Inside a desk organizer's tray, this part separates the notepaper from a decked bay, and holds down the foot of a leaning calendar panel. Measure from the tray's front face and floor.

- Front and rear walls, 3 mm thick, close a 120 mm deep tray. Their mortises are 3.2 x 8.2 mm, centred 13.5 mm up at the front and 10 mm at the rear. A thin nameplate covers the front one and must lie flat.
- The deck's top is 27 mm up. Its 3 mm thick, 22 mm wide tab rests here, centred at 27 mm.
- Two deck supports end in fingers 3 mm thick and 8 mm high, centred 12 mm up, at 32 and 43 mm.
- The panel's foot is 2.5 mm thick, leans back 25 degrees, stands 20 mm up and stops at 51 mm. A poke lifts it with 2.3 N; a hand must still free it.
- Folded, a strut lies above: 24.7 mm up at 60 mm, falling evenly to 20.6 mm at the rear.
- 3,000 a year.

Holding the foot is the hard requirement. A notch in the edge does it without another piece. It leans at the panel's 25 degrees and is 2.25 mm wide, so it pinches the 2.5 mm foot by 0.25 mm. Material and cut vary by about as much, so the grip needs a trial. The lips are rounded to 0.6 mm to lead the foot in.

The folded strut limits the lug behind the notch. It rises 4.5 mm, to 24.5 mm, as far back as 60 mm, then ramps down by 68 mm, where a level top would touch the strut.

Everything else is joints in the same outline, laser-cut from 3 mm faced MDF: a 22.2 mm recess for the deck's tab, two 3.2 x 8.2 mm mortises for the supports, and a finger at each end. The front finger stops 0.5 mm short, so it can't push the nameplate off.

CAD program (FreeCAD, mm):

```python
"""Divider."""

from math import cos, radians, sin

import FreeCAD as App
import Part
from FreeCAD import Vector

BOARD = 2
CLOTH = 0.25
EDGE_R = 0.5
LEAN = 25  # of the panel, from upright
MDF = 3
TRAY_D = 120
TRAY_H = 27
STEP, STEP_R = 51, 2  # from the tray's front; it stops the panel's foot
LOW_H = 20  # the walls behind the step
FINGER, TAB, PLAY = 8, 22, 0.2
SLOT_Y = 37.5
WELL_W = 8  # the card well, centred under the slot
NOTCH_H, NOTCH_R, GRIP = 4.5, 0.6, 0.25  # the divider's notch is so much narrower than the panel's foot
LUG_L, RAMP_L = 9, 8  # the lug that holds the notch, and the ramp behind it
SUNK = 0.5  # the divider's front finger stays clear of the nameplate
COVER_T = BOARD + 2 * CLOTH
DECK_D = STEP - MDF
SUPPORT_H = TRAY_H - MDF
SUPPORTS_Y = [SLOT_Y + side * (WELL_W + MDF) / 2 for side in (-1, 1)]
FOOT_Y = STEP + EDGE_R + (COVER_T - 2 * EDGE_R) * cos(radians(LEAN))  # the foot touches the step and the low wall


def plate(points):
    """A board of MDF with the given outline."""
    outline = Part.makePolygon([Vector(x, y, 0) for x, y in points + points[:1]])
    return Part.Face(outline).extrude(Vector(0, 0, MDF))


def block(x, y, length, width):
    """A rectangle of MDF, centred on x and y."""
    return Part.makeBox(length, width, MDF, Vector(x - length / 2, y - width / 2, 0))


def side_wall():
    """A wall from front to rear, with the step for the panel's foot and a finger at each end."""
    wall = plate(
        [(MDF, 0), (TRAY_D - MDF, 0), (TRAY_D - MDF, LOW_H), (STEP, LOW_H), (STEP, TRAY_H), (MDF, TRAY_H)]
    )
    corner = Vector(STEP, TRAY_H, MDF / 2)
    wall = wall.makeFillet(STEP_R, [e for e in wall.Edges if e.CenterOfMass.distanceToPoint(corner) < 0.01])
    fingers = [
        block(MDF / 2, TRAY_H / 2, MDF, FINGER),
        block(TRAY_D - MDF / 2, LOW_H / 2, MDF, FINGER),
    ]
    deck_tab = block(MDF + DECK_D / 2, TRAY_H - MDF / 2, TAB + PLAY, MDF)
    return wall.multiFuse(fingers).cut(deck_tab)


lean = radians(LEAN)
foot = Vector(
    FOOT_Y - EDGE_R * sin(lean) - (COVER_T / 2 - EDGE_R) * cos(lean),
    LOW_H + EDGE_R - EDGE_R * cos(lean) + (COVER_T / 2 - EDGE_R) * sin(lean),
    0,
)
top = LOW_H + NOTCH_H

lug = plate([(STEP, LOW_H), (STEP + LUG_L + RAMP_L, LOW_H), (STEP + LUG_L, top), (STEP, top)])
notch = (
    block(0, NOTCH_H, COVER_T - GRIP, 2 * NOTCH_H)
    .rotated(Vector(0, 0, 0), Vector(0, 0, 1), -LEAN)
    .translated(foot)
)
slots = [block(y, SUPPORT_H / 2, MDF + PLAY, FINGER + PLAY) for y in SUPPORTS_Y]

divider = side_wall().fuse(lug).cut(notch).removeSplitter()

# the two upright edges at the notch's mouth
mouth = []
for edge in divider.Edges:
    c = edge.CenterOfMass
    if STEP + 0.1 < c.x < STEP + LUG_L - 0.1 and abs(c.y - top) < 0.1 and abs(c.z - MDF / 2) < 0.1:
        mouth.append(edge)
divider = divider.makeFillet(NOTCH_R, mouth)

result = divider.cut(slots).cut(Part.makeBox(SUNK, TRAY_H, MDF)).removeSplitter()
Part.show(result)
```
